A gripper bar travels up and down a column, and a twin recoil hose from the roof brings its air. Design the bracket on the bar where the hose ends, so that its pull doesn't reach the valves.

The bracket screws to the flat outer face of the bar's side plate, the right one as seen from behind. From the column's axis and the bar's middle, two M4 threads lie 28 mm back, at 68 and 88 mm below. The side plate's rear edge is 36 mm back.

Two bulkhead unions for 4 mm tube stand upright under the hose, 56 and 78 mm back and 16 mm out from the side plate's face. Each needs a 10.2 mm hole and has a nut 16 mm across flats. Their seat is 51 mm below the bar's middle.

The hose pulls upward with perhaps 10 N. One per machine, twelve a year.

An upright face for the screws and a level one for the unions make an angle, so one bend in 1.52 mm steel does the job. DC01 is laser-cut, bent and powder-coated.

The upright leg is 70 x 46 mm. Its front part lies on the side plate with two 4.5 mm holes, 20 mm apart; the rest reaches back past the plate's edge to the hose. The top flange stands out 28 mm and carries the two 10.2 mm holes at 22 mm pitch. An 18.5 mm nut corner to corner leaves room there for a spanner on one at a time.

The holes' edges stay about 8 mm from the bend, so bending doesn't pull them oval.

The pull bends the flange at its root: 10 N x 16 mm over a section of 70 x 1.52² / 6 = 27 mm³ gives 6 MPa. Thinner sheet would hold too, but would flex each time a tube is pushed in.

The model, in build123d:

```python
"""Coil arm. z = 0 lies on the side plate's outer face and z runs out from it, x forward and y up; the origin is 55 mm behind the column's axis and 74 mm below the bar's middle."""

from typing import NamedTuple
from build123d import *

X, Y, Z = Vector(1, 0, 0), Vector(0, 1, 0), Vector(0, 0, 1)
CUT = Mode.SUBTRACT
STANDING = (Align.CENTER, Align.CENTER, Align.MIN)
CLEARANCE = {2.5: 2.9, 3: 3.4, 4: 4.5, 5: 5.5, 6: 6.6, 8: 9}
UNION_PITCH = 22
COIL_ARM_T, COIL_ARM_L, COIL_ARM_H, COIL_ARM_FLANGE = 1.52, 70, 46, 28
COIL_ARM_AT, COIL_ARM_SCREWS = (-55, -74), [(-28, -88), (-28, -68)]


def facing(at, z=Z, x=None):
    return Plane(origin=at, x_dir=x, z_dir=z).location


def block(x, y, z, mode=Mode.ADD):
    """A box; each size is a span, or a length about the origin."""
    spans = [sorted(s) if isinstance(s, tuple) else (-s / 2, s / 2) for s in (x, y, z)]
    with Locations(tuple((a + b) / 2 for a, b in spans)):
        Box(*(b - a for a, b in spans), mode=mode)


def rods(d, points, way, length, mode=Mode.ADD):
    with Locations(*[facing(at, way) for at in points]):
        Cylinder(d / 2, length, align=STANDING, mode=mode)


def prism(points, z0, z1, mode=Mode.ADD, plane=Plane.XY):
    extrude(plane * Face(Wire.make_polygon([(u, v, z0) for u, v in points])), z1 - z0, dir=plane.z_dir, mode=mode)


class Tray(NamedTuple):
    """Bent sheet: a base of outside sizes on z = 0, and flanges toward +z, each (outward, height, return lip). The inner radius is one thickness."""
    x: float
    y: float
    t: float
    flanges: list
    inset: float = 0

    def flat(self, out):
        """How far the base stays flat toward one side."""
        bent = any(way == out for way, _, _ in self.flanges)
        return (self.x if out.X else self.y) / 2 - 2 * self.t * bent


def fold(tray):
    t = tray.t
    block((-tray.flat(-X), tray.flat(X)), (-tray.flat(-Y), tray.flat(Y)), (0, t))
    for out, height, lip in tray.flanges:
        along, edge = out.cross(Z), tray.flat(out)
        start, end = tray.inset - tray.flat(-along), tray.flat(along) - tray.inset
        ears = [(t - 0.2) * any(way == side for way, _, _ in tray.flanges) for side in (-along, along)]
        plane = Plane(origin=(0, 0, 0), x_dir=out, z_dir=along)
        top = height - 2 * t * bool(lip)
        root = Face(Wire.make_polygon([out * edge + along * s + Z * z for s, z in ((start, 0), (end, 0), (end, t), (start, t))]))
        revolve(root, Axis(out * edge + Z * 2 * t, along), 90)
        prism([(edge + t, 2 * t), (edge + 2 * t, 2 * t), (edge + 2 * t, top), (edge + t, top)], start - ears[0], end + ears[1], plane=plane)
        if lip:
            crown = Face(Wire.make_polygon([out * (edge + u) + along * s + Z * top for s, u in ((start, t), (end, t), (end, 2 * t), (start, 2 * t))]))
            revolve(crown, Axis(out * edge + Z * top, along), 90)
            prism([(edge + 2 * t - lip, height - t), (edge, height - t), (edge, height), (edge + 2 * t - lip, height)], start, end, plane=plane)


COIL_ARM = Tray(COIL_ARM_L, COIL_ARM_H, COIL_ARM_T, [(Y, COIL_ARM_FLANGE, 0)])
ARM_UNIONS = [(-COIL_ARM_L / 2 + 12 + k * UNION_PITCH, COIL_ARM_H / 2, COIL_ARM_FLANGE - 12) for k in range(2)]
ARM_SCREWS = [(x - COIL_ARM_AT[0], y - COIL_ARM_AT[1], COIL_ARM_T) for x, y in COIL_ARM_SCREWS]

with BuildPart() as arm:
    fold(COIL_ARM)
    rods(10.2, ARM_UNIONS, -Y, COIL_ARM_T, CUT)  # M10 bulkhead unions
    rods(CLEARANCE[4], ARM_SCREWS, -Z, COIL_ARM_T, CUT)

result = arm.part
```
